A hand-pushed cleanroom cart carries wafer boxes on two rod shelves. This part is a front foot and one side of the lower shelf, and carries its end guard. Datum: the axis of an upright 25 mm back post, at shelf height.

- From the post at the datum, the shelf side rises 5 degrees forward.
- Locate seven 6.35 mm deck rods that enter 6 mm from inboard: the first 25.4 mm up the slope, the rest at 50.8 mm pitch.
- End 381 mm forward and 138 mm below the datum, over a 21.6 mm plug, 37 mm long.
- Take a 25 mm cross tube from inboard, 63 mm below the datum, on the foot's axis.
- Load: 172 N up at the foot from a lean on the grip's middle, plus 15.5 Nm at the post from the upper shelf.
- Wiped with isopropanol and water; must conduct charge.
- 300 a year.

Foot and shelf side can be one tube with a single 95 degree bend, which saves a welded corner.

- **Tube:** 25 x 1.5 mm, 304 stainless. Its 22 mm bore takes the plug with 0.2 mm all round. At the post it sees (172 x 381 + 15,500) / 614 = 132 MPa, against 205 MPa for welded 304. A 24 x 1 mm tube round the same plug would see 203 MPa, which leaves no margin.
- **Bend:** 45 mm radius. It starts 3 mm beyond the centre of the foremost rod hole; a 50 mm radius would put that hole in the bend. The upright keeps 122 mm of straight, enough for the cross tube.
- **Rod holes:** 6.6 mm, through the inboard wall only. They sit at mid-height, where vertical bending stresses the tube least.
- **Back end:** coped to the post and cut 6 mm short of its axis, which trims the thin tips of the saddle.
- **Surface:** bare electropolished steel conducts, and has no paint to chip under wiping.

The model, in CadQuery:

```python
"""Left front leg."""

from math import cos, radians, sin, tan
import cadquery as cq

DEPTH = 406
TUBE, TUBE_BEND = 25, 45
WALL = 1.5
Y = (DEPTH - TUBE) / 2
EAR = 6  # a coped tube ends this far from the axis of the tube that it sits on
SHELF_Z = 279
TILT = 5
DECK_PITCH = 50.8
DECK_RODS = 7
DECK_HOLE = 6.6
DISC_T = 6
STEP_T = 12
COLLAR_T = 3
CASTER_H = 120
R = TUBE / 2
SIN, COS, TAN = (f(radians(TILT)) for f in (sin, cos, tan))
PLUG_Z = CASTER_H + STEP_T + DISC_T
TUBE_Z = PLUG_Z + COLLAR_T
DECK_Y = [-(i + 0.5) * DECK_PITCH for i in range(DECK_RODS)]

# length that the bend takes from each straight, measured from the corner
BEND_CUT = TUBE_BEND * tan(radians(90 + TILT) / 2)

leg_path = (
    cq.Workplane("YZ")
    .moveTo(-2 * Y, TUBE_Z - SHELF_Z)
    .lineTo(-2 * Y, 2 * Y * TAN - BEND_CUT)
    .tangentArcPoint(
        (-2 * Y + BEND_CUT * COS, 2 * Y * TAN - BEND_CUT * SIN), relative=False
    )
    .lineTo(-EAR, EAR * TAN)
)

leg = (
    cq.Workplane("XY", origin=(0, -2 * Y, TUBE_Z - SHELF_Z))
    .circle(R)
    .circle(R - WALL)
    .sweep(leg_path)
    .cut(cq.Workplane("XY").cylinder(2 * TUBE, R))  # cope for the post
)

deck_holes = (
    cq.Workplane("YZ", origin=(R, 0, 0))
    .pushPoints([(y * COS, -y * SIN) for y in DECK_Y])
    .circle(DECK_HOLE / 2)
    .extrude(-2 * WALL)
)

result = leg.cut(deck_holes)
```
